Design the right-hand rail of a server drive tray. It slides along the bay wall and takes the screws of either a 3.5-inch or a 2.5-inch drive, each in two positions.

Measured outward from the tray's centreline (x), back from the rear face of the steel front shield (y) and up from the tray's underside (z):
- bay wall at x 53.5, side of either drive at x 50.8, drive base at z 1.7;
- large drive: 6-32 countersunk screws with 100 degree heads at y 19.9, 34.4, 121.5 and 136, z 8.05;
- small drive: M3 countersunk screws at y 59.4, 73.9, 136 and 150.5, z 4.7;
- no screw head may stand out toward the bay;
- shield: spot-welded, located by 1.8 mm pegs at x 46, z 4.2 and 21.2;
- a 0.6 mm floor under the drive, with collars 4.6 mm outside that are flared in this rail at x 46.4, y 85, 119 and 152;
- load 4 N down and 30 N lengthwise, in clean server air.

Yearly need: 200,000.

Eight screw positions have to share a rail with 2.7 mm between drive and bay. I emboss dimples 1.45 mm deep in 0.8 mm galvanised steel, so that the heads sink in and the flat tops seat the drive.

The small drive's holes are the difficulty. Their dimples are 7.9 mm across at the web, so at z 4.7 they reach down to z 0.75, into the zone where an inward foot would bend. I stop the foot there and run the web flat to the underside, from y 53.4 to 79.9 and from y 130 to 156.5, with a relief at each end. The floor's rear collar falls in the second gap, so a toe runs forward from the last piece of foot to carry it.

At y 136 both drives have a hole, 3.35 mm apart in height. Two dimples would merge, so one upright slot, 3.8 mm wide, serves both.

A progressive die makes the rail in one piece, with a front plate for the welds. The narrowed rear tip leads it into the bay.

The part in CadQuery (millimetres):

```python
"""Right rail. The shield's rear face lies at y 12 here, so each y is 12 more than in the brief."""

import cadquery as cq

DRIVE_END, DRIVE_BASE = 176.5, 1.7  # connector end and underside, the same for both sizes
SET_STEP = 14.5  # the front set of holes leaves room for an interposer
LARGE_Y = [DRIVE_END - 28.5 - pitch - step for pitch in (101.6, 0) for step in (SET_STEP, 0)]
SMALL_Y = [DRIVE_END - reach - step for reach in (90.6, 14) for step in (SET_STEP, 0)]
LARGE_Z = DRIVE_BASE + 6.35
SMALL_Z = DRIVE_BASE + 3
T, BEND_R = 0.8, 0.65  # sheet thickness, and inside radius of its bends
BEND = BEND_R + T
RAIL_X, SEAT_X = 53.2, 50.95  # 106.4 over the rails for a 107 bay, 101.9 between the dimples
WEB_X = RAIL_X - T
DIMPLE_H = WEB_X - SEAT_X
WALL_Y = 11.2  # front face of the shield's wall
BACK_Y = WALL_Y + T
RIGHT_H = 17.5
RAIL_START = 14.6
RAIL_END = 177
RIGHT_LIP = [(RAIL_START, 59), (64, 102), (107, 151)]
FLANGE_X, TOE_X = 42.5, 50.2  # inner edge of the rails' feet, outer edge of the toe
RIGHT_PLATE = (FLANGE_X, 50.7)
PLATE_TOP = 24
PILOT_X, PILOT_Z = 46, (4.2, 21.2)  # two pegs of the shield set each plate, in a hole and a slot
LARGE_HOLE, LARGE_TOP, SMALL_HOLE, SMALL_TOP = 3.8, 5.5, 3.4, 5  # holes, and the flat tops of their dimples; 100 degree 6-32 heads and ISO 7046 M3 heads lie flush
SPARE_HOLES, SPARE_SINK = [(39.2, 5.5), (155.7, 8)], 4.2
PANELS, PANEL_H = [(78.7, 10.8, 7.8, 7.8, 3.9), (108, 10, 32.5, 6, 0.5)], 0.3
FLOOR_Y = (78, 173)
EYELETS = (97, 131, 164)
EYELET_X = 46.4
EYELET_HOLE = 4.7
EYELET_SINK = 5.4
PEG_HOLE = 1.9


def at_x(x):
    """Workplane in (y, z); it extrudes to the right."""
    return cq.Workplane("YZ", origin=(x, 0, 0))


def at_y(y):
    """Workplane in (x, z); it extrudes toward the front."""
    return cq.Workplane("XZ", origin=(0, y, 0))


def at_z(z):
    return cq.Workplane("XY", origin=(0, 0, z))


def outline(*points):
    """A polygon sketch; a third number rounds that corner."""
    shape = cq.Sketch().polygon([p[:2] for p in (*points, points[0])])
    for u, v, radius in (p for p in points if len(p) == 3):
        shape = shape.reset().vertices(cq.selectors.NearestToPointSelector((u, v, 0))).fillet(radius)
    return shape.reset()


def dimple(x, y, z, l, w, r, h):
    """A 45 degree dimple pressed inward from x; l, w and r are the size and corner of its flat top."""
    base = cq.Workplane("YZ", origin=(x, y, z))
    if l == w:
        base = base.circle(r + h)
    elif 2 * r == l:
        base = base.slot2D(w + 2 * h, l + 2 * h, 90)
    else:
        base = base.placeSketch(cq.Sketch().rect(l + 2 * h, w + 2 * h).vertices().fillet(r + h))
    return base.extrude(-h, taper=45)


def rail(height, web, feet, lip, tabs, plate, dimples):
    """A rail on the right: web, inward feet and lip, tabs that carry the welding plate, and dimples (y, z, length, height, corner, depth)."""
    part = at_x(WEB_X).placeSketch(
        outline((BACK_Y + BEND, tabs[-1][1]), (BACK_Y + BEND, BEND), *web)
    ).extrude(T)

    foot = outline((FLANGE_X, 0), (RAIL_X, 0, BEND), (RAIL_X, BEND + T / 2),
                   (WEB_X, BEND + T / 2), (WEB_X, T, BEND_R), (FLANGE_X, T))
    for y0, y1 in feet:
        part = part.union(at_y(y1).placeSketch(foot).extrude(y1 - y0))

    low = height - BEND - T / 2
    edge = outline((RAIL_X, low), (RAIL_X, height, BEND), (SEAT_X, height),
                   (SEAT_X, height - T), (WEB_X, height - T, BEND_R), (WEB_X, low))
    for y0, y1 in lip:
        part = part.union(at_y(y1).placeSketch(edge).extrude(y1 - y0))

    tab_x = plate[1] - 0.2
    tab = outline((tab_x, BACK_Y), (RAIL_X, BACK_Y, BEND), (RAIL_X, RAIL_START),
                  (WEB_X, RAIL_START), (WEB_X, BACK_Y + T, BEND_R), (tab_x, BACK_Y + T))
    for z0, z1 in tabs:
        part = part.union(at_z(z0).placeSketch(tab).extrude(z1 - z0))

    part = part.union(
        at_y(BACK_Y + T)
        .placeSketch(outline((plate[0], BEND, 1), (plate[1], BEND), (plate[1], PLATE_TOP), (plate[0], PLATE_TOP, 1)))
        .extrude(T)
        .pushPoints([(PILOT_X, PILOT_Z[0])])
        .circle(PEG_HOLE / 2)
        .pushPoints([(PILOT_X, PILOT_Z[1])])
        .slot2D(0.6 + PEG_HOLE, PEG_HOLE, 90)
        .cutThruAll()
    )

    for size in dimples:
        part = part.union(dimple(WEB_X, *size))
    for size in dimples:
        part = part.cut(dimple(RAIL_X, *size))
    return part


def round_dimple(y, z, d):
    return y, z, d, d, d / 2, DIMPLE_H


LEFT_DIMPLES = [round_dimple(y, LARGE_Z, LARGE_TOP) for y in LARGE_Y]
SMALL_DIMPLES = [round_dimple(SMALL_Y[i], SMALL_Z, SMALL_TOP) for i in (0, 1, 3)]
TWIN_Z, TWIN_L = (LARGE_Z + SMALL_Z) / 2, LARGE_Z - SMALL_Z  # one slot serves both drives where their holes meet
RIGHT_DIMPLES = [*LEFT_DIMPLES[:3], *SMALL_DIMPLES, (LARGE_Y[3], TWIN_Z, LARGE_TOP, LARGE_TOP + TWIN_L, LARGE_TOP / 2, DIMPLE_H), *[(*p, PANEL_H) for p in PANELS]]


def tongue(y0, y1):
    """A stretch of web that runs on down between two feet, with a relief at each end."""
    return [(y0, BEND), (y0, BEND + 0.6, 0.4), (y0 + 1, BEND + 0.6, 0.4), (y0 + 1, 0, 0.5), (y1 - 1, 0, 0.5), (y1 - 1, BEND + 0.6, 0.4), (y1, BEND + 0.6, 0.4), (y1, BEND)]


a, b, c, d = [y + way * 6 for y, way in zip(SMALL_Y, (-1, 1, -1, 1))]  # the feet stop where the web carries low dimples
top, end, lip, toe = RIGHT_H - BEND, FLOOR_Y[1], RIGHT_LIP[-1][1], EYELETS[-1] - 5
web = [*tongue(a, b), *tongue(c, d), (end, BEND), (RAIL_END, 3.5, 1.5), (RAIL_END, 12, 2), (165, 12, 0.8), (163.5, RIGHT_H, 1),
       (lip + 1, RIGHT_H, 0.5), (lip + 1, top - 0.6, 0.4), (lip, top - 0.6, 0.4), (lip, top)]
part = rail(RIGHT_H, web, [(RAIL_START, a), (b, c), (d, end)], RIGHT_LIP, [(BEND, top)], RIGHT_PLATE, RIGHT_DIMPLES)

# toe of the rear foot, under the floor's corner
part = part.union(
    at_z(0).placeSketch(outline((FLANGE_X, d), (FLANGE_X, toe, 1), (TOE_X, toe, 1), (TOE_X, d))).extrude(T)
)

# eyelet holes, sunk from below
part = (
    part.copyWorkplane(cq.Workplane("YX"))
    .pushPoints([(y, EYELET_X) for y in EYELETS])
    .cskHole(EYELET_HOLE, EYELET_SINK, 90)
)

# drive holes through the dimples
part = part.cut(
    at_x(SEAT_X)
    .pushPoints([(y, LARGE_Z) for y in LARGE_Y[:3]])
    .circle(LARGE_HOLE / 2)
    .pushPoints([p[:2] for p in SMALL_DIMPLES])
    .circle(SMALL_HOLE / 2)
    .pushPoints([(LARGE_Y[3], TWIN_Z)])
    .slot2D(TWIN_L + LARGE_HOLE, LARGE_HOLE, 90)
    .extrude(RAIL_X - SEAT_X)
)

# spare holes, sunk from outside
part = (
    part.copyWorkplane(at_x(RAIL_X))
    .pushPoints(SPARE_HOLES)
    .cskHole(SMALL_HOLE, SPARE_SINK, 90)
)

result = part
```
